Each plug-in wing of a model airplane needs a catch that snaps shut as the wing slides on, holds it against a 5 N outward pull and opens with one finger from above, in sun and rain. Taking the top edge of a 14 x 4.1 mm window in the frame's 1 mm side as datum, with distances outboard from that side's inner face, the body's flank is at 14 mm, a 1.5 mm thick rib on the wing's root follows it with a notch whose floor is 2.2 mm below the datum, and the wing offers a flat seat 7 mm above the datum, out to 28 mm and from 22 mm ahead of the window's middle to 16 mm behind it; beyond these ends the wing's top curves away below. The hook's way through the flank is 13 mm wide and runs from 1.7 mm above the datum to 4.7 mm below it. Under the seat a slot 13 mm wide is open out to 25.5 mm; 6,000 catches are needed a year, one for each wing.

One moulding can be plate, spring and hook, so there is no separate spring to lose. I use ASA for its flex and its resistance to sunlight.

A 2.6 mm plate is glued to the seat. From it a tongue 11 mm wide and 1.1 mm thick runs inboard, turns down and ends in a barb 1.4 mm high behind the frame's side. The 5 N pull acts at the window's edge, about 9 mm below the middle of the tongue's thickness, which gives 45 N mm / 2.2 mm³ = 20 MPa; ASA yields at 40 MPa or more.

A button stands over the bend. It moves down 0.7 mm until the hook meets the notch in the rib, so the tongue can't be overbent. The barb lies about two and a half times as far from the tongue's root and drops some 1.7 mm, enough to clear the 1.3 mm overlap.

The piece is symmetric front to back, so one mould serves both wings. The seat ends 16 mm behind the window's middle, so the plate reaches 16 mm to each side of it, 32 mm in all. A plate 66 mm long would stand up to 1.7 mm clear of the wing at its ends, unglued and open to the airstream.

The sides of tongue, hook and button have 0.6° of draft, down and up from the tongue's top, where the mould parts; upright over their 15.5 mm they would drag in it. The draft takes 0.12 mm at most off each side.

CAD program (FreeCAD, mm):

```python
"""Wing latch. A plate with a springy tongue: its barb catches behind the frame's side. The button presses it free, down to a stop on the root rib; the barb's face leans along that arc.
x runs outboard, with the inner face of the frame's side at 21; z runs up, with the top edge of its window at 72; y = 0 is the window's middle."""

import math
import FreeCAD as App
import Part
from FreeCAD import Vector

DRAFT = 0.6
POD_HALF = 35
FRAME_HALF = 21
LATCH_HALF, LATCH_OUT, LATCH_Z, LATCH_THICK = 16, 49, 79, 2.6  # the flat seat ends 16 behind the window's middle
TONGUE_HALF, TONGUE_THICK, TONGUE_ROOT, BUTTON_TOP = 5.5, 1.1, 46.5, 86
HOOK_Z = 70.5
HOOK_THICK = 1.4
BARB = 1.4
BARB_PLAY = 0.35


def outline(points):
    """A closed wire through corners (position, radius); a radius of 0 leaves the corner sharp."""
    bends, edges = [], []
    for k, (here, radius) in enumerate(points):
        come = (here - points[k - 1][0]).normalize()
        go = (points[(k + 1) % len(points)][0] - here).normalize()
        turn = come.getAngle(go)
        back = radius * math.tan(turn / 2)
        middle = here + (go - come).normalize() * (radius / math.cos(turn / 2) - radius)
        bends.append((here - come * back, middle, here + go * back, radius))
    for (start, middle, end, radius), after in zip(bends, bends[1:] + bends[:1]):
        if radius:
            edges.append(Part.Arc(start, middle, end).toShape())
        edges.append(Part.LineSegment(end, after[0]).toShape())
    return Part.Wire(edges)


def rectangle(x0, x1, half, z, grow=0, radii=(0, 0)):
    """A level rectangle grown by an amount, with one corner radius at x0 and one at x1."""
    r0, r1 = [r + grow if r else 0 for r in radii]
    x0, x1, half = x0 - grow, x1 + grow, half + grow
    return outline([(Vector(x0, -half, z), r0), (Vector(x1, -half, z), r1), (Vector(x1, half, z), r1), (Vector(x0, half, z), r0)])


def chamfered_plate(x0, x1, half, radii, low, thick, land=0.8):
    """A moulded plate with an upright land at its foot and a chamfer over it."""
    rings = ((low, 0), (low + land, -0.01), (low + thick, -0.45))
    return Part.makeLoft([rectangle(x0, x1, half, z, grow, radii) for z, grow in rings], True, True)


STEP_X = (POD_HALF + 0.2, POD_HALF + 0.2 + 1.8)

top, barb, hook = LATCH_Z + LATCH_THICK, FRAME_HALF - BARB_PLAY, HOOK_Z + HOOK_THICK
slope = math.tan(math.radians(DRAFT))
tongue = [(TONGUE_ROOT + 0.5, top - TONGUE_THICK, 0), (TONGUE_ROOT + 0.5, top, 0), (STEP_X[1] + 1.2, top, 0.5), (STEP_X[1] + 0.9, BUTTON_TOP, 0.6), (STEP_X[0] + 0.3, BUTTON_TOP, 0.6), (STEP_X[0], hook, 0.5),
          (barb, hook, 0), (barb - BARB / 4, hook + BARB, 0), (barb - 0.9, hook + BARB, 0), (barb - 5, HOOK_Z + 1, 0), (barb - 5, HOOK_Z, 0), (STEP_X[1], HOOK_Z, 0), (STEP_X[1] + 0.2, top - TONGUE_THICK, 0.5)]
# The sides of tongue, hook and button have draft down and up from a short land at the tongue's top, where the mould parts
side = [(TONGUE_HALF - abs(z - top) * slope, z) for z in (HOOK_Z - 1, top - 0.2, top + 0.2, BUTTON_TOP + 1)]

plate = chamfered_plate(POD_HALF + 0.2, LATCH_OUT, LATCH_HALF, (2, 4), LATCH_Z, LATCH_THICK)

low, high = LATCH_Z - 1, top + 1
slot = Part.makeLoft([
    rectangle(POD_HALF - 2, TONGUE_ROOT, TONGUE_HALF + 1.2, low, (high - low) * slope),
    rectangle(POD_HALF - 2, TONGUE_ROOT, TONGUE_HALF + 1.2, high),
], True, True)

profile = outline([(Vector(x, -TONGUE_HALF - 1, z), r) for x, z, r in tongue])
spring = Part.Face(profile).extrude(Vector(0, 2 * (TONGUE_HALF + 1), 0))
section = outline([(Vector(barb - 6, y, z), 0) for y, z in side + [(-y, z) for y, z in reversed(side)]])
spring = spring.common(Part.Face(section).extrude(Vector(LATCH_OUT - (barb - 6), 0, 0)))

latch = plate.cut(slot).fuse(spring).removeSplitter()

result = latch
Part.show(result)
```
